- Stands on a robot's neck and carries its head: the plastic shell behind, the eyes' electronics ahead.
- Datum: centre of the neck disc's top face; x across, z up.
- Neck disc: 64 mm across, M4 threads on a 36 mm square, a 20 mm hole for one cable that needs a grommet.
- Circuit board: 90 × 70 mm, upright, its back 66 mm ahead, centre at z = 127; M3 screws at x = ±40, 30 above and below the centre.
- Eye bracket: seats 61 mm ahead, M4 screws at x = ±14, z = 173.
- Head shell: flat inner face 127 mm behind; four M4 screws on a 36 mm square about z = 153.
- Load: a 100 N push on the back of the head at z = 150.
- Room: inside a head 280 mm wide, with a 3 mm wall.
- 300 a year; dry.

Neck, face and back of the head lie in one line, so a single bent strip joins them: a foot on the neck disc, one leg up to the eyes, one to the shell. It is laser cut from 5 mm aluminium 5052-H32, which bends well, is light at the top of a tall robot, and needs no paint here.

The strip is 60 mm wide. If the rear leg takes the whole push, the foot sees 100 N × 150 mm = 15 N m. Across the two neck screw holes 51 mm of width remains: 51 × 5² / 6 = 212 mm³, so 71 MPa, under half of the yield.

At the front it widens to 94 × 74 mm, to back the board and hold its four standoffs. The screws for the shell and the eye bracket go into threads tapped in the 5 mm sheet, which saves loose nuts. The four bends have 8 mm inside radius.

The model, in build123d:

```python
"""Head frame. A strip that stands on the neck disc: its front carries the eyes, its back the head.

z = 0 is the floor under the robot, so the brief's datum lies at z = 1311; ahead is -y.
"""

import math
from build123d import *

WALL = 3
SIDES = (1, -1)  # left, right
NECK_TOP = 1306
HEAD_BACK_Y = 130
NECK_FLOAT = 5
EYE_Z = 1438
BUSHING_HOLE = 20
NECK_HOLE = BUSHING_HOLE
NECK_HOLES = 36
HEAD_FRAME_Z = NECK_TOP + NECK_FLOAT
HEAD_FRAME_T, HEAD_FRAME_R, HEAD_FRAME_W, HEAD_FRAME_FOOT = 5, 8, 60, 38
FACE_Y, HEAD_SCREW_Z, HEAD_SCREW_PITCH = -56, 1464, 36
HANGER_SCREW = (14, 46)
EYE_BOARD = (90, 70)
EYE_BOARD_HOLES = [(x, y) for x in (-40, 40) for y in (-30, 30)]
CLEAR = {3: 3.4, 4: 4.5, 5: 5.5, 6: 6.6, 8: 9}
CLINCH = {3: (4.2, 6.3), 4: (5.4, 7.9), 5: (6.4, 8.7)}  # hole and body of clinch nuts
SUNK_RATIO = 2.24  # head to thread, ISO 10642
SUNK_HEAD = 3 * SUNK_RATIO
UP = (0, 0, 1)
AHEAD = (0, -1, 0)
BEHIND = (0, 1, 0)


def square(pitch, x=0, y=0):
    """Four points on a square about (x, y)."""
    return [(x + u * pitch / 2, y + v * pitch / 2) for u in SIDES for v in SIDES]


def at(x, y, z, way=UP):
    """A place whose z axis points along way."""
    return Location(Plane((x, y, z), x_dir=(0, 0, 1) if way[0] else (1, 0, 0), z_dir=way))


def strip_face(points, thickness, radius):
    """The section of a bent strip: points lie on its middle line, radius is the inside one."""
    points, sides = [Vector(p) for p in points], []
    ways = [(b - a).normalized() for a, b in zip(points, points[1:])]
    for offset in (thickness / 2, -thickness / 2):
        normals = [Vector(-w.Y, w.X) * offset for w in ways]
        here, edges = points[0] + normals[0], []
        for k, corner in enumerate(points[1:-1]):
            turn = math.atan2(ways[k].cross(ways[k + 1]).Z, ways[k].dot(ways[k + 1]))
            back = (radius + thickness / 2) * math.tan(abs(turn) / 2)
            start, end = corner - ways[k] * back + normals[k], corner + ways[k + 1] * back + normals[k + 1]
            edges += [Edge.make_line(here, start), Edge.make_tangent_arc(start, ways[k], end)]
            here = end
        sides.append(edges + [Edge.make_line(here, points[-1] + normals[-1])])
    ends = [Edge.make_line(sides[0][k] @ t, sides[1][k] @ t) for k, t in ((0, 0), (-1, 1))]
    face = Face(Wire(sides[0] + sides[1] + ends))
    return face if face.normal_at().Z > 0 else -face


HANGER_HOLES = [at(s * HANGER_SCREW[0], FACE_Y - HEAD_FRAME_T, EYE_Z + HANGER_SCREW[1], AHEAD) for s in SIDES]
HEAD_HOLES = [at(x, HEAD_BACK_Y, z, BEHIND) for x, z in square(HEAD_SCREW_PITCH, 0, HEAD_SCREW_Z)]
HOLE_REACH = 11  # each way from the place given for a hole


def drill_shell(holes, countersunk=()):
    for place, diameter in holes:
        add(place * Solid.make_cylinder(diameter / 2, 2 * HOLE_REACH, Plane.XY.offset(-HOLE_REACH)), mode=Mode.SUBTRACT)
    for place in countersunk:
        add(place * Rot(0, 0, 20) * turned([(0, -2 * WALL), (CLEAR[3], -2 * WALL), (CLEAR[3], (CLEAR[3] - SUNK_HEAD) / 2), (SUNK_HEAD + 2, 1), (0, 1)]), mode=Mode.SUBTRACT)


def turned(profile):
    """A solid of revolution about z, from (diameter, z) corners."""
    return Solid.revolve(Face(Wire.make_polygon([(d / 2, 0, z) for d, z in profile])), 360, Axis.Z)


half, floor = HEAD_FRAME_T / 2, HEAD_FRAME_Z + HEAD_FRAME_T / 2
back, low, top = HEAD_BACK_Y - WALL - half, EYE_Z - EYE_BOARD[1] / 2 - 2, EYE_Z + EYE_BOARD[1] / 2 + 2
line = [(FACE_Y - half, EYE_Z + HANGER_SCREW[1] + 8), (FACE_Y - half, low - 16), (-HEAD_FRAME_FOOT, floor), (HEAD_FRAME_FOOT, floor),
        (back, HEAD_SCREW_Z - HEAD_SCREW_PITCH / 2 - 16), (back, HEAD_SCREW_Z + HEAD_SCREW_PITCH / 2 + 8)]
with BuildPart() as part:
    extrude(Plane.YZ * strip_face(line, HEAD_FRAME_T, HEAD_FRAME_R), HEAD_FRAME_W / 2, both=True)
    with BuildSketch(Plane.XZ.offset(-FACE_Y)):
        with Locations((0, EYE_Z)):
            RectangleRounded(EYE_BOARD[0] + 4, top - low, 6)
    extrude(amount=HEAD_FRAME_T)
    drill_shell([(at(x, FACE_Y, EYE_Z + z, AHEAD), CLINCH[3][0]) for x, z in EYE_BOARD_HOLES])
    drill_shell([(place, 4) for place in HEAD_HOLES + HANGER_HOLES])
    drill_shell([(at(0, 0, HEAD_FRAME_Z), NECK_HOLE)] + [(at(x, y, HEAD_FRAME_Z), CLEAR[4]) for x, y in square(NECK_HOLES)])

result = part.part
```
